- Gives a pipe crawler its grip on the wall of pipes with bores of 140 to 150 mm.
- Datum: the wheel's inner side, z = 0, which lies 32.5 mm from the crawler's middle plane; z points outboard.
- Rim: 52 mm seat, with a lip 55 mm across from z = 0 to 2.
- Hub cover: a flat disc of 57.5 mm that closes on the rim at z = 13.5 and may clamp the tyre.
- The axle rides 37 mm above the tyre's lowest point.
- Each tyre carries up to 30 N and pulls up to 20 N, in water, mud and grit.
- The depot changes it with hand tools, so no glue.
- 800 a year; one simple mould is allowed.

Grip and wear in wet grit point to natural rubber, pressed in a two-part mould. The 24 lugs are cut by grooves about 2 mm deep that run straight across the tread, so the tyre leaves the mould along its axis without side pieces. The grooves widen from 3.6 mm at the root to 4.8 at the surface, which helps them to shed mud.

The tread is 8.5 mm wide. Beyond it the shoulder drops 6 mm over the last 5 mm of width, more steeply than the pipe wall. The tyre therefore touches at the tread's outer edge, 41 mm from the middle plane, and the shoulder ends 1.5 mm off the wall of a 140 mm pipe.

To hold without glue, the bore is 50.8 mm and stretches over the 52 mm seat. The step for the rim's lip is 1.2 mm deep where the lip is 2, so the cover squeezes the rubber by 0.8 mm.

The part in CadQuery (millimetres):

```python
"""Tyre."""

import cadquery as cq

EDGE = 0.5
GROUND_CLEARANCE = 16
AXLE_H = 21
AXLE_Z = GROUND_CLEARANCE + AXLE_H
TYRE_W = 13.5
TREAD_W = 8.5
SHOULDER_D = 62
TYRE_D = 2 * AXLE_Z
LUGS, GROOVE_W, GROOVE_DEPTH, GROOVE_FLARE, CARCASS_FLAT = 24, 3.6, 2, 0.6, 6
TYRE_STRETCH, TYRE_SQUEEZE = 1.2, 0.8  # stretched on the rim, and clamped between its lip and the cover
RIM_D = 52
RIM_LIP_D = 55
RIM_LIP_T = 2


r, bore, lip, bead = TYRE_D / 2, (RIM_D - TYRE_STRETCH) / 2, (RIM_LIP_D - TYRE_STRETCH) / 2, RIM_LIP_T - TYRE_SQUEEZE
root, shoulder = r - GROOVE_DEPTH, (SHOULDER_D / 2, TYRE_W)

# lugs: the tread's ring, less the grooves
ring = (
    cq.Workplane("XZ")
    .polyline([(lip, 0), (r - EDGE, 0), (r, EDGE), (r, TREAD_W), shoulder, (lip, TYRE_W)])
    .close()
    .revolve(360, (0, 0, 0), (0, 1, 0))
)
groove = (
    cq.Workplane("XY")
    .polyline([
        (-TREAD_W / 2, -GROOVE_W / 2), (0, -GROOVE_W / 2), (2 * GROOVE_DEPTH, -GROOVE_W / 2 - 2 * GROOVE_FLARE),
        (2 * GROOVE_DEPTH, GROOVE_W / 2 + 2 * GROOVE_FLARE), (0, GROOVE_W / 2), (-TREAD_W / 2, GROOVE_W / 2),
    ])
    .close()
    .extrude(TYRE_W)
    .val()
)
grooves = (
    cq.Workplane("XY")
    .polarArray(root, 180 / LUGS, 360, LUGS)
    .eachpoint(lambda loc: groove.moved(loc))
)
lugs = ring.cut(grooves)

# carcass, with the bead that rim and cover clamp
carcass = (
    cq.Workplane("XZ")
    .moveTo(*shoulder)
    .lineTo(bore, TYRE_W)
    .lineTo(bore, bead)
    .lineTo(lip, bead)
    .lineTo(lip, 0)
    .lineTo(root, 0)
    .lineTo(root, CARCASS_FLAT)
    .tangentArcPoint(shoulder, relative=False)
    .close()
    .revolve(360, (0, 0, 0), (0, 1, 0))
)

result = lugs.union(carcass)
```
